- Removable cover under a drone's camera bay; it comes off whenever the camera or electronics are serviced.
- Datum: x forward from the main axle, y from the centre plane, z from the boom axes.
- Opening: x 346 to 580, 180 mm wide, corners R12, in a 1.5 mm skin. The belly is lowest at about z -165 and rises some 23 mm toward y ±90.
- Two 38 mm lenses look down at x 440, y ±35. They end at z -158, which is 0.5 mm inside the outer skin at their outer edges and about 5 mm at their inner ones, and move a little on rubber mounts.
- Front: a bulkhead at x 584 to 590 has a slot 41.2 mm wide and 5.2 mm high, centred at z -155.
- Rear: two M4 threads at x 357, y ±30, square to the skin, in a block above.
- Air pressure to 1.5 kPa, about 64 N in all. Dust and stones from below.
- 120 a year.

Two screws are quicker to undo than four, so the front hooks in and only the rear is screwed. That calls for a tongue that steps up over the skin's lip into the bulkhead. Sintered PA12 makes tongue, curved shell and lens ports in one piece, without tooling.

The shell is 1.5 mm thick, like the skin round it, and follows the belly's curve. A gap of 0.6 mm all round leaves room for paint and for tilting the panel in.

The tongue is 40 mm wide and 4 mm high, with 0.6 mm of play on every side in its slot and bevelled edges to find it. It reaches to the far face of the bulkhead.

The ports are 42 mm, which leaves 2 mm round each lens, so the camera can move on its mounts without touching. The screw holes are 4.5 mm and square to the surface.

Nothing holds the long sides, and 1.5 kPa would bend 59 mm of plain shell beyond each screw by about 5 mm: 0.0015 x 59^4 / (8 x 1,650 x 0.28), with PA12 at 1,650 MPa. So three ribs cross the panel's inside from edge to edge, 2 mm thick and 10 mm high, at x 385, 490 and 565. They make it over 20 times as stiff across, which leaves under 0.3 mm at the ribs, and stay clear of the ports and the screws' block. Between the first two, 103 mm apart, the free edge gives about 1 mm more, taken as a flat strip fixed at both: 0.0015 x 103^4 / (384 x 1,650 x 0.28). The ribs' height is measured upright, which keeps their ends some 6 mm from the stringers that stand on the skin beside the opening.

The model, in FreeCAD:

```python
"""Belly panel. Closes the camera's bay, with a port for each lens; its tongue goes into the hatch bulkhead"""

import math
import FreeCAD as App
import Part
from FreeCAD import Vector

POD_WALL = 1.5
SEAM = 0.6  # gap round the panel
POD = [(-440, 58, -58, 8, 66), (-295, 92, -112, -5, 77), (-200, 104, -133, -16, 79), (-60, 114, -150, -30, 80), (100, 118, -156, -36, 78),
       (300, 118, -160, -41, 74), (560, 115, -166, -49, 68), (660, 111, -166, -53, 61), (755, 104, -164, -59, 48), (850, 91, -159, -68, 25),
       (900, 80, -156, -75, 8), (950, 66, -151, -84, -16), (1000, 46, -143, -97, -47), (1030, 27, -134, -108, -79), (1050, 7, -125, -118, -111)]
POD_FULLNESS = (2.4, 3)  # above and below the widest line; 2 is an ellipse
POD_DRAFT = 1.5
HATCH_X = 590
BELLY_X, BELLY_W, BELLY_R = (346, 580), 180, 12  # the opening under the camera
BELLY_SCREWS = [(357, -30), (357, 30)]
BELLY_TONGUE = (40, (-157, -153))
RIB_X, RIB_T, RIB_H = (385, 490, 565), 2, 10  # ribs across the inside, which stiffen the free long sides; height measured upright
CAMERA_X = 440
LENS_Y = 35
LENS_D = 38
CLEARANCE = {2.2: 2.5, 3: 3.4, 4: 4.5, 5: 5.5, 8: 8.1}


def fair(rows, x):
    """The row at x, on curves that pass through the rows and never overshoot them; straight beyond the ends."""
    k = min(max(sum(r[0] <= x for r in rows) - 1, 0), len(rows) - 2)
    h = rows[k + 1][0] - rows[k][0]
    t, out = (x - rows[k][0]) / h, []
    for i in range(1, len(rows[0])):
        before, rate, after = ((rows[j + 1][i] - rows[j][i]) / (rows[j + 1][0] - rows[j][0]) for j in (max(k - 1, 0), k, min(k + 1, len(rows) - 2)))
        p, q = (2 * a * rate / (a + rate) if a * rate > 0 else 0 for a in (before, after))
        bow = h * t * (1 - t) * ((p - rate) * (1 - t) - (q - rate) * t) if 0 < t < 1 else 0
        out.append(rows[k][i] + rate * h * t + bow)
    return out


def steps(first, last, count):
    return [first + (last - first) * k / count for k in range(count + 1)]


def middle(span):
    return (span[0] + span[1]) / 2


def size(span):
    return span[1] - span[0]


def border(inside, a, b):
    """The place between a (inside) and b (outside) where inside() ends."""
    for _ in range(30):
        a, b = ((a + b) / 2, b) if inside((a + b) / 2) else (a, (a + b) / 2)
    return a


def curve(points):
    spline = Part.BSplineCurve()
    spline.interpolate(Points=[Vector(*p) for p in points], Parameters=[float(k) for k in range(len(points))])
    return spline.toShape()


def slab(x=(-3000, 3000), y=(-3000, 3000), z=(-3000, 3000), r=0):
    """A block between the given faces; r rounds its upright edges."""
    block = Part.makeBox(size(x), size(y), size(z), Vector(x[0], y[0], z[0]))
    if r:
        upright = [e for e in block.Edges if abs(e.tangentAt(e.FirstParameter).z) > 0.99]
        block = block.makeFillet(r, upright)
    return block


def about(width, centre=0):
    return centre - width / 2, centre + width / 2


def rod(start, end, d):
    way = end - start
    return Part.makeCylinder(d / 2, way.Length, start, way)


def pod_row(x, inset=0):
    """Half width, bottom, widest line and top of the fuselage, or of a surface that far inside it."""
    row, ahead = fair(POD, x), fair(POD, x + 1)
    half, bottom, top = (inset * math.hypot(1, ahead[i] - row[i]) for i in (0, 1, 3))
    return row[0] - half, row[1] + bottom, row[2], row[3] - top


def pod_point(row, angle):
    """y and z on a section, from its top (0) over its left side to its bottom (180)."""
    half, bottom, mid, top = row
    s, c = math.sin(math.radians(angle)), math.cos(math.radians(angle))
    n, high = (POD_FULLNESS[0], top - mid) if c > 0 else (POD_FULLNESS[1], mid - bottom)
    r = (abs(s) ** n + abs(c) ** n) ** (-1 / n)
    return half * r * s, mid + r * c * (high - math.tan(math.radians(POD_DRAFT)) * half * r * abs(s))


def belly(x, y, inset=0):
    row = pod_row(x, inset)
    return pod_point(row, border(lambda a: pod_point(row, a)[0] < abs(y), 180, 90))[1]


def pod_side(x, inset=0):
    row = pod_row(x, inset)
    return [(x, *pod_point(row, a)) for a in steps(0, 180, 20)]


def belly_opening(grow=0):
    return slab(about(size(BELLY_X) + 2 * grow, middle(BELLY_X)), about(BELLY_W + 2 * grow), (-200, -110), BELLY_R + grow)


def belly_body(inset=0):
    """The fuselage round the belly's opening, filled, or what lies that far inside it."""
    sections = []
    for x in steps(BELLY_X[0] - 10, BELLY_X[1] + 10, 5):
        line = pod_side(x, inset)
        sections.append(Part.Wire([curve(line), curve([(px, -y, z) for px, y, z in line[::-1]])]))
    return Part.makeLoft(sections, True, False, False, 8)


def screw_seats(body, places):
    """Where an upright line at each place first meets the body from below, and the normal of its face there."""
    seats = []
    for x, y in places:
        line = Part.makeLine(Vector(x, y, -200), Vector(x, y, 0))
        at = min((v.Point for v in line.common(body).Vertexes), key=lambda p: p.z)
        face = min(body.Faces, key=lambda f: f.distToShape(Part.Vertex(at))[0])
        normal = face.normalAt(*face.Surface.parameter(at))
        seats.append((at + normal * 0.05, normal))
    return seats


width, (low, high) = BELLY_TONGUE
body = belly_body()
inside = belly_body(POD_WALL)

# inside the shell, less the ribs
room = inside.cut([slab(about(RIB_T, x), z=(-200, -100)) for x in RIB_X])

panel = body.common(belly_opening(-SEAM))
panel = panel.cut([room] + [rod(Vector(CAMERA_X, s * LENS_Y, -180), Vector(CAMERA_X, s * LENS_Y, -140), LENS_D + 4) for s in (-1, 1)])
panel = panel.cut(inside.translated(Vector(0, 0, RIB_H)))  # trims the ribs to their height
panel = panel.cut([rod(at + normal, at - normal * 4, CLEARANCE[4]) for at, normal in screw_seats(body, BELLY_SCREWS)])

front, foot = BELLY_X[1] - 2, belly(BELLY_X[1], 0) + POD_WALL - 0.2
outline = [(front - 14, foot), (front, foot), (front, low), (HATCH_X - 2, low), (HATCH_X, low + 1), (HATCH_X, high - 1), (HATCH_X - 2, high), (front - 5, high)]
profile = Part.makePolygon([Vector(x, -width / 2, z) for x, z in outline + outline[:1]])
tongue = Part.Face(profile).extrude(Vector(0, width, 0))

result = panel.fuse(tongue).removeSplitter()
Part.show(result)
```
